Along the foot of a cabinet's front we need a strip that takes kicks and the wet mop, and gives the case a visible base.

It lies against a flat front 1,291 mm wide: a rail 70 mm high with its grain level, and the edge of a side, 16 mm wide, at each end. The rail's lower edge is the datum. The doors start 72 mm above it and swing out over the strip. Two feet under the rail stand out 15 mm in front of it, and the strip rests on them.

At both corners it meets side strips that will copy its section and stand out equally far. No end grain may show there, and no fixing on the front. Dirt shouldn't lodge on the upper edge. Sixty cabinets a year are planned.

Making the strip 15 mm thick brings it flush with the feet. It is teak, which stands a wet mop well, with its grain running the same way as the rail's. The two therefore move alike, and the strip can be glued along the rail's full length; no screw is needed and none shows.

The ends are mitred at 45 degrees. The length is 1,291 mm at the back and 1,321 mm at the front, and the side strips close the corners without end grain.

At 58 mm high, it stays 14 mm below the doors, so they swing clear. The top is a single 45 degree bevel, from 58 mm high at the rail down to 43 mm at the front, so dirt finds no level place to lodge. A 10 mm round would leave 5 mm of the top level against the rail. The bevel meets the front at a blunt 135 degrees, which survives kicks better than a square corner, and its thin upper edge is backed by the rail. At this volume the bevel is sawn along the strip, which is then mitred on the same saw; no cutter is needed.

The model, in CadQuery:

```python
"""Front plinth."""

import cadquery as cq

OVERALL_W = 1321
PLINTH_T, PLINTH_H = 15, 58
WIDTH = OVERALL_W - 2 * PLINTH_T

length = WIDTH
mitres = (True, True)

profile = (
    cq.Workplane("YZ")
    .moveTo(0, 0)
    .lineTo(PLINTH_T, 0)
    .lineTo(PLINTH_T, PLINTH_H - PLINTH_T)
    .lineTo(0, PLINTH_H)  # a 45 degree bevel, which leaves no ledge for dirt
    .close()
)

start, end = (length / 2 + PLINTH_T * mitred for mitred in mitres)
plan = (
    cq.Workplane("XY")
    .polyline([(-length / 2, 0), (length / 2, 0), (end, PLINTH_T), (-start, PLINTH_T)])
    .close()
    .extrude(PLINTH_H)
)

result = profile.extrude(length, both=True).intersect(plan)
```
